- Fixed base of a cold saw's vise: it guides the sliding arm and takes the screw's pull.
- Datums: bed top and middle of its T-slot (DIN 650, size 14, lips 15 mm deep). The block shifts along the slot by hand and is locked by hand.
- Toward the fence, a raised turntable begins at 33 mm. Behind, the bed ends at 75 mm and a tray wall stands at 167 mm.
- The arm slides across the slot, its underside 33 mm up. Its 60° dovetail groove has a gib along one side, which leaves 56 mm at the widest, and is 12 mm deep, and always covers 170 mm behind to 40 mm ahead of the slot.
- Above the groove the arm has a channel 37 mm wide, up to 82 mm. Fully open, the channel's end should stop against this part, 5 mm ahead of the slot.
- Screw Tr20 × 4, axis at 62 mm, pulls 9 kN away from the fence.
- Coolant, chips. 150 yearly.

The pull acts 66 mm above its hold in the slot and tips the block over the bed's edge, 75 mm behind. Holding it down takes 9,000 × 66 / 75 = 7.9 kN. A lug along the slot therefore has a 13 mm hole for an M12 clamp stud and a 9 mm hole for an M8 guide screw.

The pull itself goes into a tenon, 108 mm long and 7.1 mm deep, at about 12 MPa. With a T-nut whose neck is 8 mm high, that depth leaves 0.1 mm under the 15 mm lips, so the guide screw can be tight while the block still slides.

The dovetail is 170 mm long and overhangs the bed, so all of it guides the arm at every opening. It is 10 mm high, clear of the groove's floor.

The nut is cut in a tower 55 mm long: nearly 14 turns, at about 6 MPa. Only 6.5 mm of wall stand beside the thread, so I choose ductile iron. Sand casting gives tower, lug and foot in one piece; the sliding faces are milled.

The part in OpenSCAD (millimetres):

```openscad
// Vise block. The bed's top lies at z = 1105, the middle of its slot at x = -220
// and the screw's axis at y = 0; the fence is toward +x.

$fn = 96;

BED_TOP = 1105;
SLOT_X = -220;
SLOT = 14;
VISE_Y = 98;
VISE_Z = 1167;
VISE_HALF = 42;
ARM_Z = 1138;
BLOCK_X = [-378, -200];
VISE_WAY_HALF = 28;
VISE_WAY_H = 12;
TOWER_X = [-270, -215];
TOWER_HALF = 17;
OILER_X = -242;
VISE_SCREW_D = 20;
CLAMP_Y = 162;
KEEP_Y = 47;
TENON = 7.1;  // the guide nut is drawn up against it and still slides
RUNNING = 0.06;  // off the widths of tenon and dovetail, so that they slide
DRAFT = 1.5;
CAST_STOCK = 3;
TAN30 = tan(30);

BLOCK_HALF = VISE_HALF - 2;
LUG_X = SLOT_X - 30;
LUG_Y = [KEEP_Y - VISE_Y - 12, CLAMP_Y - VISE_Y + 18];
TENON_Y = 48;

CORNER = 4;  // upright corners of the block and the tower
FILLET = 2;
STEPS = 12;  // facets in a fillet
slope = tan(DRAFT);
eps = 0.01;

// A box between pairs of coordinates.
module block(x, y, z) {
    translate([min(x), min(y), min(z)])
        cube([max(x) - min(x), max(y) - min(y), max(z) - min(z)]);
}

// Children at the centres of an oblong's corner radii.
module corners(x, y, r) {
    for (u = [x[0] + r, x[1] - r], v = [y[0] + r, y[1] - r])
        translate([u, v, 0]) children();
}

// An oblong that narrows upwards from z = 0, where crown rounds its top edges.
module drafted(x, y, h, r, crown = 0) {
    centre = r - (h - crown) * slope - crown / cos(DRAFT);
    edge = crown > 0
        ? [for (i = [0 : STEPS])
            let (a = DRAFT + (90 - DRAFT) * i / STEPS)
            [centre + crown * cos(a), h - crown + crown * sin(a)]]
        : [[r - h * slope, h]];
    hull()
        corners(x, y, r)
            rotate_extrude()
                polygon(concat([[0, 0], [r, 0]], edge, [[0, h]]));
}

// The fillet around a drafted oblong, on a floor at height z.
module foot_fillet(x, y, r, z = 0) {
    reach = FILLET * tan(45 - DRAFT / 2);
    arc = [for (i = [0 : STEPS])
        let (a = (90 - DRAFT) * i / STEPS)
        [r - z * slope + reach - FILLET * sin(a), FILLET * (1 - cos(a))]];
    for (i = [0 : STEPS - 1]) {
        p = arc[i];
        q = arc[i + 1];
        flare = (p[0] - q[0]) / (q[1] - p[1]);
        translate([0, 0, z - eps])
            hull()
                corners(x, y, r)
                    cylinder(h = q[1] + eps, r1 = q[0] + (q[1] + eps) * flare, r2 = q[0]);
    }
}

// The T-shaped body, with its inside corners rounded.
module body(h) {
    drafted([BLOCK_X[0], SLOT_X], [-BLOCK_HALF, BLOCK_HALF], h, CORNER);
    drafted([LUG_X, BLOCK_X[1]], LUG_Y, h, CORNER);
    for (s = [-1, 1])
        difference() {
            block([LUG_X - CORNER, LUG_X + 2], [s * (BLOCK_HALF - 2), s * (BLOCK_HALF + CORNER)], [0, h]);
            translate([LUG_X - CORNER, s * (BLOCK_HALF + CORNER), -eps])
                cylinder(h = h + 2 * eps, r1 = CORNER - eps * slope, r2 = CORNER + (h + eps) * slope);
        }
}

// Parted under its foot.
module vise_block_casting() {
    foot = BED_TOP - CAST_STOCK;
    top = ARM_Z + CAST_STOCK;
    tower = VISE_Z + TOWER_HALF;
    tenon_x = [SLOT_X - SLOT / 2 - CAST_STOCK, SLOT_X + SLOT / 2 + CAST_STOCK];
    tenon_y = [LUG_Y[0] + 3, TENON_Y];
    way_x = [BLOCK_X[0] + 4, BLOCK_X[1] - 4];
    way_y = [-VISE_WAY_HALF - 2, VISE_WAY_HALF + 2];
    way_top = ARM_Z + VISE_WAY_H - 2;
    tower_y = [-TOWER_HALF, TOWER_HALF];

    translate([0, 0, foot]) {
        body(top - foot);
        mirror([0, 0, 1]) {
            drafted(tenon_x, tenon_y, TENON, 2);
            foot_fillet(tenon_x, tenon_y, 2);
        }
    }
    translate([0, 0, ARM_Z]) {
        drafted(way_x, way_y, way_top - ARM_Z, 2);
        foot_fillet(way_x, way_y, 2, CAST_STOCK);
    }
    translate([0, 0, way_top]) {  // the nut
        drafted(TOWER_X, tower_y, tower - way_top, CORNER, FILLET);
        foot_fillet(TOWER_X, tower_y, CORNER);
    }
}

across = [BLOCK_X[0] - 1, BLOCK_X[1] + 1];
root = VISE_WAY_HALF - RUNNING / 2 - VISE_WAY_H * TAN30;

difference() {
    vise_block_casting();

    for (s = [-1, 1]) {
        // leaves the tenon for T-slot 14
        block([SLOT_X + s * (SLOT - RUNNING) / 2, SLOT_X + s * 200], [-90, 90], [BED_TOP - 20, BED_TOP]);
        // dovetail way
        translate([across[0], 0, 0])
            rotate([90, 0, 90])
                linear_extrude(across[1] - across[0])
                    polygon([
                        [s * root, ARM_Z],
                        [s * (root + VISE_WAY_H * TAN30), ARM_Z + VISE_WAY_H],
                        [s * 90, ARM_Z + VISE_WAY_H],
                        [s * 90, ARM_Z - 1],
                        [s * BLOCK_HALF, ARM_Z - 1],
                        [s * BLOCK_HALF, ARM_Z]
                    ]);
    }
    block(across, LUG_Y, [BED_TOP - 20, BED_TOP - TENON]);
    block(across, [TENON_Y, 90], [BED_TOP - 20, BED_TOP]);

    // Tr20 x 4
    translate([TOWER_X[0], 0, VISE_Z])
        rotate([0, 90, 0])
            cylinder(h = TOWER_X[1] - TOWER_X[0], d = VISE_SCREW_D);
    // oil hole
    translate([OILER_X, 0, VISE_Z])
        cylinder(h = TOWER_HALF + eps, d = 4);
    // clamp screw
    translate([SLOT_X, CLAMP_Y - VISE_Y, BED_TOP - eps])
        cylinder(h = ARM_Z - BED_TOP + eps, d = 13);
    // guide nut screw and its head
    translate([SLOT_X, KEEP_Y - VISE_Y, BED_TOP - TENON - eps])
        cylinder(h = ARM_Z - BED_TOP + TENON + eps, d = 9);
    translate([SLOT_X, KEEP_Y - VISE_Y, ARM_Z - 11])
        cylinder(h = 11, d = 14);
}
```
